Front end of a hand-held bar cutter, open above to hook over a 16 mm bar. 3,000 a year. Datum: x along the piston's axis toward the cylinder, y across, z up; mm.

- Fixed cutting block 15 x 22 x 9: edge at x 41, back at x 26, y -13.6 to -4.6. M5 screws from the -y side at x 33.5, z ±5.5; a guard screw at x 15, z -5.5.
- Moving block: y -4.4 to 4.6, edge at x 60, travels to 41. Both bar halves need room.
- Rod 25, seal 25 x 33 x 5; 6 mm key beneath, down to z -15, from x 110 to 135 at rest.
- Piston face at x 139.5, to stop at 120.5.
- Return spring 45.5 outside, 37.1 inside, 46.5 long at rest.
- Cylinder: face x 118, bore 52, M6 on a 75 circle at 0, ±20, ±40, ±60, ±80, ±128 and ±148° from the top; 1 mm gasket; oil passage at y 7, z -30.
- Bar stopper M10 x 30 along x at y -33, z -6.5; its spring seats at x 77.
- Load: 110 kN on the fixed edge, toward -x; up to 120 in a stall.

The load pulls an open C apart, so I want a tough steel with its depth below the throat. I forge 42CrMo4 on its side, with at least 3 degrees of draft from one parting plane, and harden it to about 46 HRC. Fits are machined and ground.

The flank behind the fixed block is 23 mm from the axis, the other 19. A 28 mm keel reaches z -55, and a ridge adds about 10 mm. The block's back bears on roughly 16 x 8.3 mm: 110 kN / 132 mm² = 830 MPa. A 3 mm hole rounds the corner of that seat, and the bar's notch has a 9.4 mm radius. I still estimate a peak near 1,285 MPa against a yield of about 1,350, which a stall at 120 kN passes by about 4%, with 1,400 MPa, so life must be tested.

The spring sits in a 47 mm well around a 36 mm sleeve. A spigot of 51.96 mm centres the jaw in the cylinder and ends the stroke. The gasket lies in a 0.8 mm recess, so the flanges meet metal to metal.

The part in CadQuery (millimetres):

```python
"""Jaw housing."""

import math
import cadquery as cq

PLAY = 0.04
KEY_PLAY = 0.1
JAW_GASKET_T = 1
SQUEEZED = 0.8
CLEAR = {3: 3.4, 4: 4.5, 5: 5.5, 6: 6.6}  # clearance holes, by thread
FORGE_DRAFT = 5
BLOCK_L = 15
BLOCK_H = 22
BLOCK_T = 9
BLOCK_PITCH = 11
FIXED_EDGE, OPENING, STROKE, SHEAR_Y, SHEAR_GAP = 41, 19, 19, -4.5, 0.2
MOVING_EDGE = FIXED_EDGE + OPENING
FIXED_SEAT_Y = SHEAR_Y - SHEAR_GAP / 2 - BLOCK_T
FIXED_SCREWS = [(FIXED_EDGE - BLOCK_L / 2, s * BLOCK_PITCH / 2) for s in (1, -1)]
GUARD_SCREW = (15, -BLOCK_PITCH / 2)
STOPPER_Y = -33
STOPPER_Z = -6.5
STOPPER_SEAT = 77
STOPPER_SEAT_Y = -25.2
GUARD_THREAD = 10
STOPPER_THREAD = 22
JAW_FAR, JAW_NEAR, KEEL_HALF, KEEL_POCKET_DEPTH = 19, 23, 14, 4  # the near flank backs the fixed block, and is the thicker
JAW_SIDE = [(2, -27.5), (2, 4), (9, 15.5), (50, 15.5), (56, 12.5), (112, 12.5), (112, -27.5)]
KEEL_SIDE, KEEL_RADII = [(2.5, -8), (114, -8), (114, -42), (98, -42), (74, -55), (20, -55), (2.5, -33)], [10, 10, 10, 10, 30, 20, 20]
KEEL_POCKET, KEEL_POCKET_RADII = [(9, -32), (100, -32), (72, -49.5), (24, -49.5)], [3, 3, 20, 12]
RIDGE_SIDE, RIDGE_RADII, RIDGE_CREST = [(5, -10), (102, -10), (102, -50), (74, -66), (22, -66), (5, -44)], [20, 20, 20, 30, 20, 20], 3  # a ridge under the keel stiffens the throat
NOSE_X, NOSE_R, HUB_X, HUB_R = 79, 26, 98, 31.5
RUN_OUT_X, RUN_OUT_R = 65, 22  # the hub's cone runs out into the far flank, and leaves no corner in the throat's radius
THROAT_FLOOR, THROAT_R, NOTCH_FLOOR, NOTCH_R = -13.5, 5.5, -BLOCK_H / 2, 9.4  # the round notch keeps the bar level with the edges
CORNER_HOLE, CORNER_HOLE_D = (FIXED_EDGE - BLOCK_L + 1, FIXED_SEAT_Y - 0.4, NOTCH_FLOOR + 0.5), 3  # rounds the corner of the fixed block's seat, and clears its spare edge
BAR_ROOM, OFFCUT_R = 19.5, 10  # at the stroke's end, each half of the cut bar has this room beside the blocks
FLANGE_D, FLANGE_X, SPOT_D, BOLT_R = 85, 107.5, 11, 37.5
BOLT_ANGLES = [0, 20, -20, 40, -40, 60, -60, 80, -80, 128, -128, 148, -148]  # the gaps clear the stopper and the keel
CYLINDER_X = 118
GASKET_X, GASKET_R, GASKET_LOBE_R, GASKET_ROOM = CYLINDER_X - SQUEEZED * JAW_GASKET_T, 31, 5.5, 2  # the gasket lies in a recess, and the flanges meet steel on steel
ROD_D, BORE_D, BORE_FLOOR, PISTON_T = 25, 52, 153, 13.5
PISTON_X = BORE_FLOOR - PISTON_T
SPIGOT_X, GUIDE_END = PISTON_X - STROKE, 116.5  # the spigot centres the jaw and ends the stroke
SPRING_FLOOR, SPRING_WELL, HUB_RECESS_D = 93, (36, 47), 47.6
ROD_SEAL_X, ROD_SEAL_D, ROD_SEAL_GROOVE = 83, 33, 6  # for a U-cup 25 x 33 x 5
KEY = 6
KEYWAY_R = 15.3
BREATHER = (7, -30)
BREATHER_SLOT = (10, 5, 3)


def clock(r, angle):
    """y and z at that angle from the top."""
    return -r * math.sin(math.radians(angle)), r * math.cos(math.radians(angle))


def across(x):
    return cq.Workplane("YZ", origin=(x, 0, 0))


def side(y):
    """Looks at the tool from the near side: sketches in x and z, extrudes toward -y."""
    return cq.Workplane("XZ", origin=(0, y, 0))


def filled(outline):
    """Closes an outline on its axis."""
    return [(outline[0][0], 0), *outline, (outline[-1][0], 0)]


def bore(at, way, d, depth):
    return cq.Workplane(cq.Plane(origin=at, normal=way)).circle(d / 2).extrude(depth)


def tapped(at, way, d, pitch, depth):
    return bore(at, way, d, depth).union(bore(at, way, d - pitch, depth + 1.5 * pitch))


def rounded(points, r=0):
    """The points run clockwise. r: one radius for all corners, or a list with one for each."""
    flat = cq.Sketch().polygon([*points, points[0]][::-1])
    if isinstance(r, list):
        for point, radius in zip(points, r):
            flat = flat.vertices(cq.NearestToPointSelector(point)).fillet(radius).reset()
    elif r:
        flat = flat.vertices().fillet(r).reset()
    return flat


def box(x0, x1, z0, z1):
    return [(x0, z0), (x0, z1), (x1, z1), (x1, z0)]


def drafted(sketch, depth, draft, edge=0):
    """A sketch raised from the middle plane toward -y with draft, its far edge rounded."""
    pad = side(0).placeSketch(sketch).extrude(depth, taper=draft)
    if edge:
        pad = pad.faces("<Y").edges().fillet(edge)
    return pad


def die_wedge(x0, x1):
    """Its ends, at x0 and x1 on the parting, lean in for the forging dies."""
    return (
        cq.Workplane("XY", origin=(0, 0, -60))
        .polyline([(x0, 0), (x0 + 3, -50), (x1 - 3, -50), (x1, 0), (x1 - 3, 50), (x0 + 3, 50)])
        .close()
        .extrude(120)
    )


def forged_round(outline, x0, x1):
    body = cq.Workplane("XY").polyline(filled(outline)).close().revolve(360, (0, 0, 0), (1, 0, 0))
    return body.intersect(die_wedge(x0, x1))


def keel_ridge():
    half = drafted(rounded(RIDGE_SIDE, RIDGE_RADII), KEEL_HALF - 1.5, 45)
    ridge = half.union(half.mirror("XZ"))
    return ridge.edges().filter(lambda e: abs(e.Center().y) < 1).fillet(RIDGE_CREST)


def jaw_forging():
    near_half = side(0).rect(400, 400).extrude(100)

    pocket = drafted(rounded(KEEL_POCKET, KEEL_POCKET_RADII), KEEL_POCKET_DEPTH, 10, 2)
    keel = (
        drafted(rounded(KEEL_SIDE, KEEL_RADII), KEEL_HALF, FORGE_DRAFT, 2)
        .union(keel_ridge().intersect(near_half))
        .cut(pocket.mirror("XZ").translate((0, -KEEL_HALF, 0)))
    )
    far_flank = drafted(rounded(JAW_SIDE, 5), JAW_FAR, FORGE_DRAFT, 2).mirror("XZ")
    near_flank = drafted(rounded(JAW_SIDE, 5), JAW_NEAR, FORGE_DRAFT, 2)

    hub = forged_round([(NOSE_X - 4, NOSE_R - 1), (HUB_X, HUB_R), (CYLINDER_X - 1, HUB_R)], NOSE_X - 3, CYLINDER_X + 5)
    run_out = forged_round([(RUN_OUT_X, RUN_OUT_R), (NOSE_X - 4, NOSE_R - 1), (HUB_X, HUB_R)], RUN_OUT_X + 1, HUB_X).cut(near_half)
    flange = forged_round([(HUB_X, FLANGE_D / 2), (CYLINDER_X, FLANGE_D / 2)], FLANGE_X - 2.8, CYLINDER_X + 5)

    boss = (
        drafted(rounded(box(STOPPER_SEAT - 3, STOPPER_SEAT + 16.5, STOPPER_Z - 9, STOPPER_Z + 9)), -STOPPER_Y + 10.3 - JAW_NEAR, FORGE_DRAFT)
        .faces("<Y").edges("|X").fillet(7.5)
        .translate((0, 2 - JAW_NEAR, 0))
    )
    return (
        keel.union(keel.mirror("XZ"))
        .union(far_flank)
        .union(near_flank)
        .union(hub)
        .union(run_out)
        .union(flange)
        .union(boss)
    )


def jaw_pocket():
    return rounded(box(FIXED_EDGE - BLOCK_L, NOSE_X, THROAT_FLOOR, 45), THROAT_R)


def offcut_room():
    return rounded(box(FIXED_EDGE - BAR_ROOM, MOVING_EDGE, THROAT_FLOOR, 45), OFFCUT_R)


def jaw_notch():
    return rounded(box(FIXED_EDGE, MOVING_EDGE, NOTCH_FLOOR, 30), NOTCH_R)


def jaw_ledge():
    return rounded(box(FIXED_EDGE + 5, NOSE_X, BLOCK_H / 2, 45), THROAT_R)


def gasket_seat(room=0):
    """Round, with a lobe about the breather."""
    return (
        across(GASKET_X)
        .circle(GASKET_R + room)
        .extrude(JAW_GASKET_T)
        .moveTo(*BREATHER)
        .circle(GASKET_LOBE_R + room)
        .extrude(JAW_GASKET_T)
    )


jaw = jaw_forging()
jaw = jaw.cut(gasket_seat(GASKET_ROOM))
jaw = jaw.union(bore((GASKET_X, 0, 0), (1, 0, 0), BORE_D - PLAY, SPIGOT_X - GASKET_X))

jaw = jaw.cut(bore(CORNER_HOLE, (0, 0, 1), CORNER_HOLE_D, 30))
jaw = jaw.cut(
    cq.Solid.makeCone(CORNER_HOLE_D / 2, 0, CORNER_HOLE_D / 2 * math.tan(math.radians(20)), cq.Vector(*CORNER_HOLE), cq.Vector(0, 0, -1))
)  # the drill's point
jaw = jaw.cut(side(FIXED_SEAT_Y).placeSketch(jaw_pocket()).extrude(-45))
jaw = jaw.cut(side(SHEAR_Y).placeSketch(offcut_room()).extrude(-45))
jaw = jaw.cut(side(FIXED_SEAT_Y).placeSketch(jaw_notch()).extrude(15))
jaw = jaw.cut(side(FIXED_SEAT_Y).placeSketch(jaw_ledge()).extrude(15))

jaw = jaw.cut(bore((NOSE_X - THROAT_R - 1, 0, 0), (1, 0, 0), ROD_D, 50))
jaw = jaw.cut(bore((ROD_SEAL_X, 0, 0), (1, 0, 0), ROD_SEAL_D, ROD_SEAL_GROOVE))
jaw = jaw.cut(bore((GUIDE_END, 0, 0), (1, 0, 0), HUB_RECESS_D, 10))
jaw = jaw.cut(across(SPRING_FLOOR).circle(SPRING_WELL[1] / 2).circle(SPRING_WELL[0] / 2).extrude(GUIDE_END - SPRING_FLOOR))
jaw = jaw.cut(across(ROD_SEAL_X + ROD_SEAL_GROOVE).moveTo(0, -KEYWAY_R / 2).rect(KEY + KEY_PLAY, KEYWAY_R).extrude(40))
jaw = jaw.cut(
    across(CYLINDER_X - BREATHER_SLOT[2])
    .moveTo(BREATHER[0], BREATHER[1] + BREATHER_SLOT[0] / 2)
    .slot2D(BREATHER_SLOT[0] + BREATHER_SLOT[1], BREATHER_SLOT[1], 90)
    .extrude(10)
)

bolts = [clock(BOLT_R, angle) for angle in BOLT_ANGLES]
jaw = jaw.cut(across(FLANGE_X).pushPoints(bolts).circle(CLEAR[6] / 2).extrude(12))
jaw = jaw.cut(across(FLANGE_X).pushPoints(bolts).circle(SPOT_D / 2).extrude(-4))

jaw = jaw.cut(tapped((STOPPER_SEAT, STOPPER_Y, STOPPER_Z), (1, 0, 0), 10, 1.5, STOPPER_THREAD))
jaw = jaw.cut(side(STOPPER_SEAT_Y).placeSketch(rounded(box(STOPPER_SEAT - 10, STOPPER_SEAT, -20, 20))).extrude(20))
jaw = jaw.cut(side(-JAW_NEAR).pushPoints(FIXED_SCREWS).circle(CLEAR[5] / 2).extrude(-(JAW_NEAR + FIXED_SEAT_Y)))
jaw = jaw.cut(tapped((GUARD_SCREW[0], -JAW_NEAR, GUARD_SCREW[1]), (0, 1, 0), 5, 0.8, GUARD_THREAD))

result = jaw
```
